The forearm of a six-axis robot arm is a tube. This part joins each end of it to a seat on the neighbouring casting. Heights are from the seat's floor, angles from its locating screw.

- Seat: recess 71 mm across, 4.5 deep. Ten M3 hexagon screws already stand in it on a 61 mm circle, every 30° except at 0° and 180°. Their heads are 2 high, on captive washers 6 × 0.5.
- The M2.5 locating screw enters radially, 2.25 up.
- Tube: starts at 9 mm, 75 outside, bore 70 for 22.5 mm. A keyway at 0° in its end is 3.05 wide, 5 long and reaches radius 36.2.
- The heads must be tightened from outside, between 4.5 and 9 mm up. A rubber band covers that gap later.
- Bending up to 207 N m, reversing.
- Wires need a 20 mm way through.
- 2,000 a year.

The screws are already in place, so the part must pass over their heads. Its 5 mm front plate has ten keyholes: 6.8 mm eyes for the washers and 3.4 mm slots, 12° apart. A groove 3.3 wide behind the plate leaves 0.8 over head and washer, and lets a thin spanner in.

All the bending passes through the neck under that groove. With a 34 mm bore, the neck is 9.5 thick: 207,000 × 26.5 / 322,000 = 17 MPa. Even four times that at the groove's root stays under the fatigue strength of 6061-T6. Behind the groove, a 10.7 mm web carries the load out to the spigot.

The spigot is 69.9 across, which leaves 0.1 for adhesive, and 22 long, with a 3 mm wall beyond the web. A 3 mm hole takes a dowel for the keyway, so the tube's two ends line up. Nearly everything is round, so it is turned from thick tube, then slotted and drilled.

The part in build123d (millimetres):

```python
"""Forearm adapter."""

from math import cos, radians, sin
from types import SimpleNamespace as Sizes
from typing import NamedTuple
from build123d import *

PILOT_PLAY = 0.12
LEAD = 0.4  # lead-in chamfer
BOND = 0.1
PITCH = {2: 0.4, 2.5: 0.45, 3: 0.5, 4: 0.7, 5: 0.8, 6: 1, 8: 1, 10: 1, 12: 1, 15: 1, 20: 1.5, 22: 1}  # fine from M8 on
CLEAR = {2: 2.4, 2.5: 2.9, 3: 3.4, 4: 4.5, 5: 5.5, 6: 6.6}
BOARD_Z, BOARD = 19, 1.6  # the drive board, above the carrier's deck
LARGE = Sizes(
    name="Large", rated=135, peak=207, speed=223,
    barrel=60, r=58, blend=4, front=-60.5, nose=-66, branch=70,
    crease_side=-29, crease_far=-52, crease_near=-64,
    edge=45.2, slant=15, top=80, cap_wall=2.5, cap_round=6, bead=7,
    recess=6, pilot=55.5, bolt=4, bolt_r=49.5, bolt_length=14, keyhole=8.6, locator=3, locator_length=10,
    well_r=17, rib_ring=41, rib=3.5, well_floor=48, room_r=55.4,
    bearing_r=53, race_r=39, race_rear=-47.5, roller=3.5, tilt=210, bearing_bolt=4, bearing_bolts=12, bearing_bolt_r=48, bearing_bolt_length=25,
    spigot_r=20, flange_bolt=5, flange_bolt_r=31, flange_bolt_length=12,
    gear=25, cup_z=-47, cup_r=31, boss_r=21, boss=3, cup_bore=10, cup_bolt=6, cup_bolts=8, cup_bolt_r=15, cup_bolt_length=12, cup_dowels=4,
    spline_r=42.5, spline=10, spline_flange=3, web=-13, spline_bolt=3,
    ball="6805", journal=12.5, ball_r=18.5, ball_w=7, preload=80, stub=11, shaft_r=14, nut_flats=27, nut_r=16,
    track_r=14, seal_r=17.5, retainer_r=30, retainer_bolt_r=26, web_boss_r=23,
    stator_r=43, gap_r=31, winding=4.5, stack=18, phase_r=35, phase_pitch=4.2, phase_wire=2, phase_notch=16,
    phase_angle=28, phase_off=0, poles="UVTW", rows=2, pegs=[(23.4, -6.3), (23.4, 6.3)], lead_drop=51, lead_notch=48.3,  # T: the winding's thermistor
    header_mouth=30, header=(20, 18), motor_plug=(10.4, 18, 9.6), plug_nose=9.2, header_rows=(7.3, 12.8), header_hole=1.8,  # Molex Mini-Fit Jr
    carrier_z=30, deck=40, carrier_r=54.5, carrier_bore=16, carrier_bolt=4, carrier_bolt_r=49, carrier_bolt_length=14,
    pin_r=28, ring_r=16, plate_r=38, spacer_r=33, clip=1.2, groove=10.5,  # DIN 471 22 x 1.2
    clutch=0.9, clutch_free=1.55, clutch_sheet=0.6, clutch_force=220, clutch_r=20, disc_r=19,
    post_r=50, post_angles=(45, 135, 225, 315), post=33, board_r=53, riser=52, terminal_pitch=5.08, terminal_depth=5,
    edge_power=(39, -6), edge_bus=(39, -17), centre_power=(-24, 3), centre_bus=(-16, -9),
)
WRIST = Sizes(
    name="Wrist", rated=14, peak=34, speed=237,
    barrel=38.5, r=37.5, blend=3, front=-41.5, nose=-47, branch=51,
    crease_side=-23, crease_far=-35, crease_near=-43,
    edge=33, slant=13, top=62, cap_wall=2, cap_round=2.5, bead=5.5,
    recess=4.5, pilot=35.5, bolt=3, bolt_r=30.5, bolt_length=12, keyhole=6.8, locator=2.5, locator_length=8,
    well_r=10, rib_ring=25, rib=2.6, well_floor=30.5, room_r=34.6,
    bearing_r=33.5, race_r=23.5, race_rear=-33.5, roller=2.1, tilt=70, bearing_bolt=3, bearing_bolts=8, bearing_bolt_r=29.5, bearing_bolt_length=18,
    spigot_r=13, flange_bolt=3, flange_bolt_r=19, flange_bolt_length=10,
    gear=14, cup_z=-33, cup_r=17.8, boss_r=12.5, boss=2.4, cup_bore=5.5, cup_bolt=4, cup_bolts=6, cup_bolt_r=9, cup_bolt_length=8, cup_dowels=0,
    spline_r=25, spline=6, spline_flange=2.5, web=-9.5, spline_bolt=2.5,
    ball="6803", journal=8.5, ball_r=13, ball_w=5, preload=50, stub=7.5, shaft_r=9.75, nut_flats=19, nut_r=11.5,
    track_r=10, seal_r=13, retainer_r=22, retainer_bolt_r=18, web_boss_r=15.5,
    stator_r=26, gap_r=15.5, winding=3.5, stack=12, phase_r=16.5, phase_pitch=3, phase_wire=1.4, phase_notch=10,
    phase_angle=0, phase_off=12, poles="UVW", rows=1, pegs=[(10.3, 0)], lead_drop=29.5, lead_notch=28,
    header_mouth=15, header=(9.9, 12.6), motor_plug=(7.6, 9.9, 4.4), plug_nose=6.4, header_rows=(4.32,), header_hole=1,  # Molex Micro-Fit 3.0
    carrier_z=22, deck=29, carrier_r=34, carrier_bore=11.5, carrier_bolt=3, carrier_bolt_r=30, carrier_bolt_length=10,
    pin_r=20, ring_r=12, plate_r=29, spacer_r=23, clip=1, groove=7.15,  # DIN 471 15 x 1
    clutch=0.5, clutch_free=0.9, clutch_sheet=0.35, clutch_force=60, clutch_r=13, disc_r=12.5,
    post_r=30, post_angles=(60, 180, 300), post=28, board_r=33, riser=32.6, terminal_pitch=3.5, terminal_depth=4.5,
    edge_power=(22.5, -0.5), edge_bus=(22, -8.5), centre_power=(-20, 2), centre_bus=(-13, -7),
)
RETAINER = 5
RETAINER_FLANGE = 3
NIP = 0.15  # left under the retainer's flange, so that its hub bears on the narrowest ring that the bearing's tolerance allows
for s in (LARGE, WRIST):
    s.seat = s.branch - s.recess  # floor of the side face
    s.plate = s.recess + 0.5  # thickness of a keyhole plate
    s.face = s.front - 10 - s.recess  # face of the output flange, beyond a seam of 10
    s.race_z = s.nose - 0.5  # face of the output bearing's inner ring
    s.rim = s.edge + 2  # the cap's bead laps the housing by 2
    s.spigot_z = s.carrier_z - 2
    s.cam_z = s.web - s.spline - 0.5  # front of the wave generator
    s.cam_seat = s.web - 1
    s.journal_z = s.cam_seat + 0.5  # the shaft's step stays clear of the wave generator, which bears on the seal sleeve
    s.web_face = s.web + RETAINER_FLANGE + NIP
    s.ball_z = s.web + RETAINER  # front of the rotor's fixed bearing
    s.ball_seat = s.ball_z + s.ball_w
    s.bearing_seat = s.race_rear + s.spline_flange
    s.board_top = s.deck + BOARD_Z + BOARD
    s.socket_r = s.board_r - 7  # mouths of the sockets under the board's edge
COUPLING_ANGLES = [side * a for side in (1, -1) for a in range(30, 180, 30)]  # from the locating screw
TWIST = 12  # from a keyhole's slot to its eye
BAND = 4.5
DOWEL = 3
DOWEL_LENGTH = 8
ADAPTER = 31
ADAPTER_NECK = 26.5
ADAPTER_GAP = 3.3
ADAPTER_BORE = 17
ADAPTER_WEB = 10
FOREARM_SEAT_R, KEYWAY_R, KEYWAY = 35, 36.2, 5
ADAPTER_COLLAR = WRIST.recess + BAND


class Holes(NamedTuple):
    """Equal holes in a face, whose normal points out of the metal."""
    name: str
    face: Plane
    points: list
    d: float
    depth: float
    kind: str = "drill"  # or tap, or ream
    through: bool = False
    counterbore: tuple = None  # diameter and depth
    countersink: float = 0
    pointed: bool = False  # it ends in the cone of a 118 degree drill

    @property
    def drilled(self):
        """Diameter and depth of the drill."""
        if self.kind == "tap":
            return self.d - PITCH[self.d], self.depth + (0 if self.through else 1.5 * PITCH[self.d] + 0.2)
        if self.kind == "ream":
            return round(self.d - 0.2, 1), self.depth + (0 if self.through else 0.6)
        return self.d, self.depth


def polar(r, angles):
    return [(r * cos(radians(a)), r * sin(radians(a))) for a in angles]


def up(z):
    return Plane.XY.offset(z)


def east(x):
    """A face that looks along +x, with the piece's y and z."""
    return Plane.YZ.offset(x)


def tap_depth(d, length, grip):
    return round(length - grip + 1.5 * PITCH[d] + 0.1, 1)


def chamfered(*corners):
    """An outline whose corners (r, z) may carry a chamfer as a third number."""
    points = []
    for k, corner in enumerate(corners):
        here = Vector(*corner[:2])
        neighbours = (corners[k - 1], corners[(k + 1) % len(corners)]) if len(corner) == 3 else ()
        points += [tuple(here + (Vector(*n[:2]) - here).normalized() * corner[2])[:2] for n in neighbours] or [corner]
    return points


def spin(profile, mode=Mode.ADD, on=Plane.XY):
    """Revolves an (r, z) outline about the normal of a plane."""
    with BuildSketch(Plane(on.origin, on.x_dir, -on.y_dir)) as section:
        Polygon(*profile, align=None)
    return revolve(section.sketch, Axis(on.origin, on.z_dir), mode=mode)


def ring(inner, outer, z0, z1):
    return [(inner, z0), (outer, z0), (outer, z1), (inner, z1)]


def cut_groove(r, z0, z1):
    spin(ring(r, 2 * r, z0, z1), Mode.SUBTRACT)


def drill(*patterns):
    """Cuts patterns of holes; threads are plain, at their major diameter."""
    for h in patterns:
        r, (pilot, deep) = h.d / 2, h.drilled
        mouth = [(r, 0)]
        if h.counterbore:
            mouth = [(h.counterbore[0] / 2, 0), (h.counterbore[0] / 2, -h.counterbore[1]), (r, -h.counterbore[1])]
        if h.countersink:
            mouth = [(h.countersink / 2, 0), (r, r - h.countersink / 2)]
        foot = [(pilot / 2, -h.depth), (pilot / 2, -deep)] if deep > h.depth else []
        cutter = spin([(0, 0), *mouth, (r, -h.depth), *foot, (0, -deep - 0.3 * pilot * h.pointed)], Mode.PRIVATE)
        with Locations(h.face), Locations(*h.points):
            add(cutter, mode=Mode.SUBTRACT)


def cut_keyholes(s, z):
    with BuildSketch(up(z)) as keyholes:
        for a in COUPLING_ANGLES:
            SlotArc(Edge.make_circle(s.bolt_r, start_angle=a, end_angle=a + TWIST), CLEAR[s.bolt])
            with Locations(*polar(s.bolt_r, [a + TWIST])):
                Circle(s.keyhole / 2)
    extrude(keyholes.sketch, s.plate, mode=Mode.SUBTRACT)


def locator_hole(s, z):
    return Holes("locating thread", east(s.pilot), [(0, z + s.recess / 2)], s.locator, tap_depth(s.locator, s.locator_length, s.r - s.pilot), "tap")


def adapter_profile():
    pilot, spigot = WRIST.pilot - PILOT_PLAY / 2, FOREARM_SEAT_R - BOND / 2
    return chamfered((ADAPTER_BORE, 0, LEAD), (pilot, 0, LEAD), (pilot, ADAPTER_COLLAR), (spigot, ADAPTER_COLLAR), (spigot, ADAPTER, 0.8),
                     (spigot - 3, ADAPTER, LEAD), (spigot - 3, ADAPTER_COLLAR + ADAPTER_WEB), (ADAPTER_BORE, ADAPTER_COLLAR + ADAPTER_WEB, LEAD))


def adapter_groove():
    """The spanner's way to the screw heads."""
    return ADAPTER_NECK, WRIST.plate, WRIST.plate + ADAPTER_GAP


def adapter_holes():
    spigot = FOREARM_SEAT_R - BOND / 2
    return [locator_hole(WRIST, 0), Holes("dowel hole", east(spigot), [(0, ADAPTER_COLLAR + KEYWAY / 2)], DOWEL, spigot + DOWEL_LENGTH + 0.2 - KEYWAY_R, "ream", pointed=True)]


with BuildPart() as piece:
    spin(adapter_profile())
    cut_groove(*adapter_groove())
    cut_keyholes(WRIST, 0)
    drill(*adapter_holes())

result = piece.part
```
